This part joins a hand-focused lens to its camera; 8,000 are needed a year. With z forward from the camera's flange face, it has a 1-32 UN 2A male thread for a camera thread 4.5 mm deep, lets a 22.2 mm lens nose slide through, and seats a 25 mm spring at z 1 that pushes back with 11 N. It carries the lens barrel, 36.87 mm across with a 27 mm hole and a 4 mm end wall starting at z 3, at one angle only. It also stops the iris grip, whose rear face is at z 5 and whose bore is 39.4 mm: a dog inside the grip, 20° wide, reaching in to 37.2 mm at z 5 to 7.5, starts at 126° and turns 85° further, and hits each end with up to 2 N m. The iris ring turns from z 7.7 forward.

The thread must still come out of the camera after years, so the part is turned from brass, polished and chromed. The spigot is 4 mm long, with a 1.2 mm relief so that the flange seats fully. Its 22.6 mm bore clears the nose by 0.2 mm a side.

Four countersunk M2 screws, 15.5 mm from the axis, hold the barrel. There the countersinks, 4.9 mm across, clear the 25.4 mm thread by 0.35 mm. Three screws are 90° apart and the fourth is 15° out of step, so the barrel fits one way only.

The barrel plugs into a 37 mm bore. The rim round it is 38.6 mm across, 0.4 mm a side inside the grip, and ends at z 7.6, short of the iris ring. A 105° cut-out, the dog's 20° plus 85° of travel, makes both stops. 2 N m at 19 mm is 105 N on about 0.7 x 2.5 mm, or 60 MPa, which brass bears easily.

The part in FreeCAD (millimetres):

```python
"""Mount."""

import math

import FreeCAD as App
import Part
from FreeCAD import Vector

EDGE = 0.2  # edge break
BEVEL = 0.5
RELIEF = 1.2
C_D = 25.4
C_LENGTH = 4
C_RELIEF_D = 24.3
C_BORE = 22.6
C_BORE_Z = 1
MOUNT_D, MOUNT_Z = 44, 4.8
BOLT_R, BOLT_ANGLES = 15.5, (45, 135, 225, 300)  # one is out of step, so that the mount fits one way only
BOLT_HOLE = 2.4
BOLT_SINK = 4.9
GRIP_D = 44.5
EXTRUDED_BORE = 39.4
IRIS_GRIP_TURN = 1
DOG_ANGLE, DOG_ARC = 125, 20
IRIS_RIM = (MOUNT_Z, 7.6)
STOP_D = EXTRUDED_BORE - 0.8  # the rim stays clear of the grip's bore, which is left as extruded in line with the dog
BARREL_D = 37
BARREL_FLANGE = (3, 7)
SPRING_D = 25
IRIS_TURN = 85
IRIS_CUT = (*IRIS_RIM, DOG_ANGLE + IRIS_GRIP_TURN, DOG_ARC + IRIS_TURN)  # the rim's cut-out: two z, first angle, arc


def cut_sector(body, d, z0, z1, angle, arc):
    sector = Part.makeCylinder(d / 2, z1 - z0, Vector(0, 0, z0), Vector(0, 0, 1), arc)
    sector.rotate(Vector(0, 0, 0), Vector(0, 0, 1), angle)
    return body.cut(sector)


# Half section: (radius, z), with the edge breaks drawn in
outside = [
    (C_D / 2 - BEVEL, -C_LENGTH),
    (C_D / 2, -C_LENGTH + BEVEL),
    (C_D / 2, -RELIEF - EDGE),
    (C_D / 2 - EDGE, -RELIEF),
    (C_RELIEF_D / 2, -RELIEF),
    (C_RELIEF_D / 2, 0),
    (MOUNT_D / 2 - EDGE, 0),
    (MOUNT_D / 2, EDGE),
    (MOUNT_D / 2, MOUNT_Z - BEVEL),
    (MOUNT_D / 2 - BEVEL, MOUNT_Z),
    (STOP_D / 2, MOUNT_Z),
    (STOP_D / 2, IRIS_RIM[1] - EDGE),
    (STOP_D / 2 - EDGE, IRIS_RIM[1]),
]
inside = [
    (C_BORE / 2 + EDGE, -C_LENGTH),
    (C_BORE / 2, -C_LENGTH + EDGE),
    (C_BORE / 2, C_BORE_Z - EDGE),
    (C_BORE / 2 + EDGE, C_BORE_Z),
    ((SPRING_D + 1) / 2, C_BORE_Z),
    ((SPRING_D + 1) / 2, BARREL_FLANGE[0] - EDGE),
    ((SPRING_D + 1) / 2 + EDGE, BARREL_FLANGE[0]),
    (BARREL_D / 2, BARREL_FLANGE[0]),
    (BARREL_D / 2, IRIS_RIM[1] - EDGE),
    (BARREL_D / 2 + EDGE, IRIS_RIM[1]),
]
points = [Vector(r, 0, z) for r, z in outside + inside[::-1]]
section = Part.Face(Part.makePolygon(points + points[:1]))
mount = section.revolve(Vector(0, 0, 0), Vector(0, 0, 1), 360)

# The bolts sink into the mount's rear face
bolts = [Vector(BOLT_R * math.cos(math.radians(a)), BOLT_R * math.sin(math.radians(a)), 0) for a in BOLT_ANGLES]
for bolt in bolts:
    mount = mount.cut(Part.makeCylinder(BOLT_HOLE / 2, MOUNT_Z, bolt))
    mount = mount.cut(Part.makeCone(BOLT_SINK / 2, 0, BOLT_SINK / 2, bolt))
mount = cut_sector(mount, GRIP_D, *IRIS_CUT)

result = mount.removeSplitter()
Part.show(result)
```
